This antenna sends a beetle-borne camera's pictures to a phone 10 m away, at 2.44 GHz. It is soldered to a land 0.8 mm long on a small radio board, which also has places for matching parts. From the land's centre it may reach 3 mm forward, 4.5 mm aft, 2.5 mm inward over the board, 0.4 mm outward and 3 mm up, which keeps it below a camera arm alongside; parts up to 0.5 mm high lie beneath. A 0.5 mm brace leaves the board 1.4 mm aft and 0.7 mm inward of the land's centre and leans inward at 32° and forward at 14°. A 0.7 mm charging eyelet, which takes a test hook or round pin, lies 2.7 mm aft and 0.4 mm inward of the land's centre. It must carry itself from that one joint, weigh a few milligrams at most, and allow tuning on the finished pack. The pack is used in dry air, and ten are built a year.

A quarter wave at 2.44 GHz is 300/2.44/4 = 31 mm, far longer than the room, so the wire has to be coiled. Enamelled copper wire, 0.1 mm thick, is wound on a mandrel; its bared foot solders easily, and it holds its shape.

Four turns of 1.0 mm radius take up 25 mm of wire in a height of 0.8 mm. The 0.2 mm pitch leaves 0.1 mm between turns. A foot gives the solder its 0.8 mm lap, and a short stem lifts the lowest turn about 0.9 mm off the board, clear of the parts there.

The last turn runs out into a nearly level tail 4.4 mm long, which passes outside the brace. It brings the free wire to about 31 mm and can be trimmed to tune the antenna. The tail runs 1.8 mm above the board, just outside the charging eyelet, so the hook or pin should come from below, lest it bend the tail and shift the tuning. So small a coil works over a narrow band, so the range must be tested.

The part in build123d (millimetres):

```python
"""Antenna. A foot along -x, a stem, the helix, and a tail that leaves its last turn toward +x.
-x is forward, +y outward and +z up; the origin is on the wire's axis at the foot's aft end, 0.4 aft of the land's centre."""

from build123d import *

ANTENNA_D = 0.1
ANTENNA_FOOT, ANTENNA_STEM, ANTENNA_TAIL, ANTENNA_BEND = 1.3, 0.5, 4.4, 0.2
HELIX_R, HELIX_PITCH, HELIX_TURNS = 1.0, 0.2, 4

r = ANTENNA_BEND
middle = (-ANTENNA_FOOT + r, -HELIX_R, ANTENNA_STEM + 2 * r)
turns = Pos(middle) * Rot(0, 0, 90) * Helix(HELIX_PITCH, HELIX_TURNS * HELIX_PITCH, HELIX_R, lefthand=True)
below = turns @ 0 - (turns % 0) * 2 * r
with BuildPart() as antenna:
    with BuildLine() as way:
        FilletPolyline((0, 0, 0), (below.X, 0, 0), below, turns @ 0, radius=r)
        add([turns.trim(k / HELIX_TURNS, (k + 1) / HELIX_TURNS) for k in range(HELIX_TURNS)])
        Line(turns @ 1, turns @ 1 + (turns % 1) * ANTENNA_TAIL)
    with BuildSketch(Plane.YZ):
        Circle(ANTENNA_D / 2)
    sweep(path=way.wire())

result = antenna.part
```
